The only control of a pool robot is pressed with a wet thumb, and this part both passes the push to a switch inside and seals the opening at a depth of 5 m, where the water presses with 0.5 bar. From the floor of a round well as datum, there is a 10 mm hole in the middle, the switch's tip lies 8.1 mm below and closes at 4.9 N, and a fixed ring holds the part down: its lip leaves 1.2 mm over the floor between 18 and 27.2 mm diameter, and its top is 2.7 mm up. We need 30,000 a year, for chlorinated water and sun.

The water must not press the switch by itself. The panel's floor backs all of the membrane but the 10 mm hole. The pressure there is shared between the hole's edge and the 5 mm stem, so it acts on the stem over a circle of about 7.5 mm: 44 mm² × 0.05 MPa = 2.2 N, less than half the switch's 4.9 N.

Pressed silicone bends easily and stands chlorine and sun. The middle is 1 mm thick, so it gives under the thumb. A raised ring up to 2.7 mm high round it guides the thumb and ends level with the clamping ring.

The rim is 26 mm across and 1.5 mm thick. Held down to 1.2 mm, it is squeezed by a fifth and seals. The stem is 8.1 mm long and just meets the switch.

The part in OpenSCAD (millimetres):

```openscad
// Button. A dished membrane with a stem over the switch. The panel backs all but its middle, so that 5 m of water press the 4.9 N switch with 2.2 N.

$fn = 96;

BOARD_THICK = 2;
BUTTON_Z = 228;
MEMBRANE_D = 26;
MEMBRANE_THICK = 1.5;
STEM_D = 5;
PANEL_BOARD_Z = 212.6;

r = MEMBRANE_D / 2;
rim = MEMBRANE_THICK;
stem = PANEL_BOARD_Z + BOARD_THICK + 5.3 - BUTTON_Z;

module button() {
    rotate_extrude()
        polygon([
            [0, 1], [4.5, 1.1], [6, 2.6], [8, 2.7], [8.6, rim], [r, rim], [r, 0],
            [STEM_D / 2, 0], [STEM_D / 2 - 0.2, stem], [0, stem]
        ]);
}

button();
```
